An underwater vehicle needs at least 5 kg of extra lift in sea water, close under its hull, at 300 m depth (3.0 MPa). Heights run down from the hull's flat underside, lengths aft from the front saddle's middle.

- Saddles: two, 100 mm wide, at 0 and 258 mm. They are 4 mm thick and flat to 72 mm each side of centre, then slope down at 30°. Each has four M6 heads below it, 39 mm off centre and 35 mm ahead and behind.
- Hull threads for holding the block: M5, 39 mm off centre, at 73 and 133 mm.
- An anode, 39 mm right of centre at 182 mm, hangs 10 mm down and is 17 mm wide and 50 mm long. Its screw needs a key from below.
- Tubes run on both sides, from 28 to 68 mm down, their inner faces 110 mm off centre.
- A survey camera lies 98 mm down; its hood, from -72 to -3 mm, reaches up to 93 mm.
- Two 5 mm cables come down at 182 mm, one each side.

40 a year.

At 3.0 MPa a hollow float would need a heavy wall. I use rigid closed-cell foam of 150 kg/m³, routed from a slab and sealed with epoxy. Its crushing pressure, expected at 5.7 MPa, is to be checked for each batch.

The block is 212 mm wide, 406 mm long and up to 92 mm high. After all cuts about 6.6 litres remain, which lift 6.6 × (1.025 - 0.15) = 5.8 kg.

In water it pushes up against both saddles, so the screws carry it only in air. Four stepped holes take flanged sleeves that stand on the hull. The screws tighten the sleeves, and the flanges hold the foam without crushing it.

Above the tubes' level the sides are cut back to 68 mm for the saddles' slopes, and 14 mm pockets clear their screws. A waist clears the anode and, with two side notches, passes the cables; a through hole admits the anode's key. The underside steps up in front, leaving 2 mm over the camera's hood.

The two side recesses for the front saddle are 110 mm long, 5 mm more than the saddle at each end. At 102 mm their 11 mm corners would leave foam up to 1.7 mm into the saddle's slopes at four points.

CAD program (CadQuery, mm):

```python
"""Foam block. It lifts against both saddles, and four sleeves hang it on the hull.

x points left, y aft and z up. The hull's underside lies at z = 275, and the front saddle's middle at y = -148.
"""

import cadquery as cq

SIDES = (1, -1)
HULL_Z = 342
HULL_HALF_H = 67
KEEL_X = 39  # the threads in the hull's bottom, off centre
ANODE_Y = 34  # its screw bonds it to the hull through a masked thread
SADDLE_T = 4
SADDLE_W = 100
SADDLE_Y = (-148, 110)
SADDLE_KNEE = 72
SADDLE_TOP = HULL_Z - HULL_HALF_H
KEEL_SCREW_Y = 35
SLEEVE_D = 12
SLEEVE_L = 17
SLEEVE_FLANGE_D = 28
FOAM_W, FOAM_ENDS, FOAM_TOP = 212, (-246, 160), SADDLE_TOP - SADDLE_T
FOAM_STEPS, FOAM_BOTTOM = [(-200, 202), (-148, 184)], 179  # ahead of each y its underside lies at that z
FOAM_TAIL_Y, FOAM_TAIL_Z, FOAM_NOTCH_X = 8, 245, 86  # aft of this y its sides reach up only to this z; the notches reach in to this x
FOAM_SCREWS = [(s * KEEL_X, y) for s in SIDES for y in (-75, -15)]


def block(x, y, z):
    """A box between the given pairs of coordinates."""
    return cq.Workplane("XY", origin=(x[0], y[0], z[0])).box(x[1] - x[0], y[1] - y[0], z[1] - z[0], centered=False)


def side_pockets(y, width, length, z):
    """Round-cornered blocks centred on both sides of the foam, between two levels."""
    return (
        cq.Workplane("XY", origin=(0, 0, z[0]))
        .pushPoints([(s * FOAM_W / 2, y) for s in SIDES])
        .rect(width, length)
        .extrude(z[1] - z[0])
        .edges("|Z")
        .fillet(11)
    )


KEEL_SCREWS = [(s * KEEL_X, y + t * KEEL_SCREW_Y) for y in SADDLE_Y for s in SIDES for t in SIDES]

waist = (FOAM_TAIL_Y, SADDLE_Y[1] - SADDLE_W / 2)
foam = block((-FOAM_W / 2, FOAM_W / 2), FOAM_ENDS, (FOAM_BOTTOM, FOAM_TOP)).edges("|Z").fillet(4)
for y, z in FOAM_STEPS:
    foam = foam.cut(block((-FOAM_W, FOAM_W), (FOAM_ENDS[0], y), (FOAM_BOTTOM, z)))
foam = foam.cut(block((-FOAM_W, FOAM_W), waist, (FOAM_TAIL_Z, FOAM_TOP)))

# room for the saddles' slopes
for y, length in zip(SADDLE_Y, (SADDLE_W + 10, SADDLE_W + 40)):  # long enough for the round corners to clear them too
    foam = foam.cut(side_pockets(y, FOAM_W - 2 * SADDLE_KNEE + 8, length, (FOAM_TAIL_Z, FOAM_TOP)))

# ways for the two cables
foam = foam.cut(side_pockets(sum(waist) / 2, FOAM_W - 2 * FOAM_NOTCH_X, 40, (FOAM_BOTTOM, FOAM_TAIL_Z)))

top = cq.Workplane("XY", origin=(0, 0, FOAM_TOP))
foam = foam.cut(top.pushPoints(KEEL_SCREWS).circle(14 / 2).extrude(-8))  # room for the saddles' screws
foam = foam.cut(top.center(-KEEL_X, ANODE_Y).circle(14 / 2).extrude(FOAM_BOTTOM - FOAM_TOP))  # a key reaches the anode's screw

# the sleeves, with their flanges in wider bores from below
foam = foam.cut(top.pushPoints(FOAM_SCREWS).circle((SLEEVE_D + 1) / 2).extrude(FOAM_BOTTOM - FOAM_TOP))
foam = foam.cut(
    cq.Workplane("XY", origin=(0, 0, FOAM_BOTTOM))
    .pushPoints(FOAM_SCREWS)
    .circle((SLEEVE_FLANGE_D + 2) / 2)
    .extrude(SADDLE_TOP - SLEEVE_L - FOAM_BOTTOM)
)

result = foam
```
